We need the part that joins a robot arm to the inner race of its base bearing, on both faces of the race: 6,000 a year.

Datum: the bearing's axis. The bore is 75 mm and the inner race ends at 82 mm diameter; a fixed ring with an 89 mm bore surrounds you in the same plane. M3 screws through the bore clamp the race and should also centre it.

On the upper face stands a bracket with M3 holes at x = ±24.5 mm, y = 1.5 and 10.5 mm. It lies within y = −14 to 16.5 mm over |x| < 29 mm, and on to y = 23.2 mm over |x| < 21 mm. Under the lower face hangs a servo horn with four M3 threads at 0, 90, 180 and 270° on a 14 mm circle.

The horn drives with up to 1.35 N m, and the arm tilts the bearing with 1.2 N m. Indoor use, low weight.

One hole pattern can serve both faces, so I make a single disc and leave the unused holes empty. It is 1.9 mm aluminium 5052-H32, laser-cut and anodised.

At 80 mm diameter it covers 2.5 mm of the race's face and stays 4.5 mm clear of the fixed ring.

Four clamp screws lie against the race's bore, on a 36 mm radius. Their 3.2 mm holes sit 0.05 mm further out, so each hole's inner edge backs its screw within 0.05 mm and the screws centre the race. They stand at 45°, where a 5.6 mm head clears the bracket by 2.2 mm.

The horn's holes are shifted outwards in the same way. At full torque each horn screw carries 1.35/(4 × 0.007) = 48 N, or 8 MPa on the edge of its hole. Four more M3 holes take the bracket, and a 7.5 mm hole marks the centre.

CAD program (CadQuery, mm):

```python
"""Turning disc. One disc serves above the bearing, for the shoulder, and below it, for the horn."""

import math
import cadquery as cq

M3_HOLE = 3.2
T = 1.9  # 2 mm sheet is stocked as 1.9
HORN_CIRCLE, PILOT_HOLE = 14, 7.5  # the standard horn pattern: four M3 round a centre hole
SERVO_OFFSET = 10.5
EAR_PITCH = (49, 10)
TURNING_D = 80
BEARING_BORE = 75
CLAMP_R = (BEARING_BORE - 3) / 2
CENTRING_PLAY = 0.05  # between each of these screws and the edge of its hole that backs it
LEDGE_HOLES_Y = (1.5, 10.5)


def ring_of(radius, start=0, count=4, step=90, centre=(0, 0)):
    """Points at even steps on a circle."""
    turns = [math.radians(start + k * step) for k in range(count)]
    return [(centre[0] + radius * math.cos(a), centre[1] + radius * math.sin(a)) for a in turns]


def centring_holes(radius, d, hole, side, start=0):
    """Four holes, shifted outward (side 1) or inward, so that their edges hold the screws on their circle."""
    return ring_of(radius + side * ((hole - d) / 2 - CENTRING_PLAY), start)


CLAMP_HOLES = centring_holes(CLAMP_R, 3, M3_HOLE, 1, 45)
LEDGE_HOLES = [(SERVO_OFFSET + i * EAR_PITCH[0] / 2, y) for i in (-1, 1) for y in LEDGE_HOLES_Y]

disc = (
    cq.Workplane("XY")
    .circle(TURNING_D / 2)
    .extrude(T)
    .faces(">Z")
    .workplane()
    .hole(PILOT_HOLE)
    .pushPoints([*CLAMP_HOLES, *centring_holes(HORN_CIRCLE / 2, 3, M3_HOLE, 1), *[(x - SERVO_OFFSET, y) for x, y in LEDGE_HOLES]])
    .hole(M3_HOLE)
)

result = disc
```
